A small circuit board sits inside a microscope's arm, above a window in a flat aluminium underside. The part wanted closes that window and brings the board out with it for service. Datum: the window's screw pattern, centre at 0, 0.

- Window: x from −48 to 48, y from −26 to 24.
- Four M3 threads in the underside, at x = ±56, y = ±22.
- Board: 70 × 34 × 1.6 mm, two 3.2 mm holes at x = ±31, y = 0, held 5 mm above the lid.
- A cable clamp beside it begins at x = −65; the underside ends at y = 36.
- Staff reach under here: no projecting heads, no sharp edges.
- Wiped with disinfectant. Volume: 100 a year.

A flat plate does all of this, so it is cut by laser from 5052 sheet, tumbled to take the edges off, and powder coated.

It measures 126 × 60 mm with 6 mm corners. That covers the window by 15 mm at the ends, where the screws are, and by 4 and 6 mm along the sides. It stops 2 mm short of the cable clamp.

The thickness of 4 mm comes from the threads. The board's two M3 screws hold in the lid itself, and 4 mm gives them a thread of eight pitches without nuts or inserts. It also takes the M3 countersinks, 1.9 mm deep, so the four fixing screws lie flush below. Undo those four, and lid and board come down together, as the 70 × 34 board passes the window easily.

The part in CadQuery (millimetres):

```python
"""Panel lid. The centre of its screw pattern, the brief's 0, 0, lies here at x = 0, y = 86; z = 0 is the top face, which lies against the arm's underside."""

import cadquery as cq

CLEAR = {2: 2.4, 2.5: 2.9, 3: 3.4, 4: 4.5, 5: 5.5, 6: 6.6, 8: 9, 10: 11}
SUNK_HEAD = 2.24
PANEL_BOARD_AT = (0, 86)
PANEL_BOARD_SCREWS = [(31, 0), (-31, 0)]
PANEL_WINDOW, PANEL_LID_T = (-48, 48, 60, 110, 12), 4  # the board comes out from below on its lid

y0, y1 = PANEL_WINDOW[2] - 4, PANEL_WINDOW[3] + 6

lid = (
    cq.Workplane("XY", origin=(0, y0, -PANEL_LID_T))
    .box(126, y1 - y0, PANEL_LID_T, centered=(True, False, False))
    .edges("|Z")
    .fillet(6)
    .faces("<Z")
    .workplane(origin=(*PANEL_BOARD_AT, -PANEL_LID_T))
    .rarray(2 * 56, 2 * 22, 2, 2)
    .cskHole(CLEAR[3], SUNK_HEAD * 3, 90)
    .faces(">Z")
    .workplane(origin=(*PANEL_BOARD_AT, 0))
    .pushPoints(PANEL_BOARD_SCREWS)
    .hole(3)
)

result = lid
```
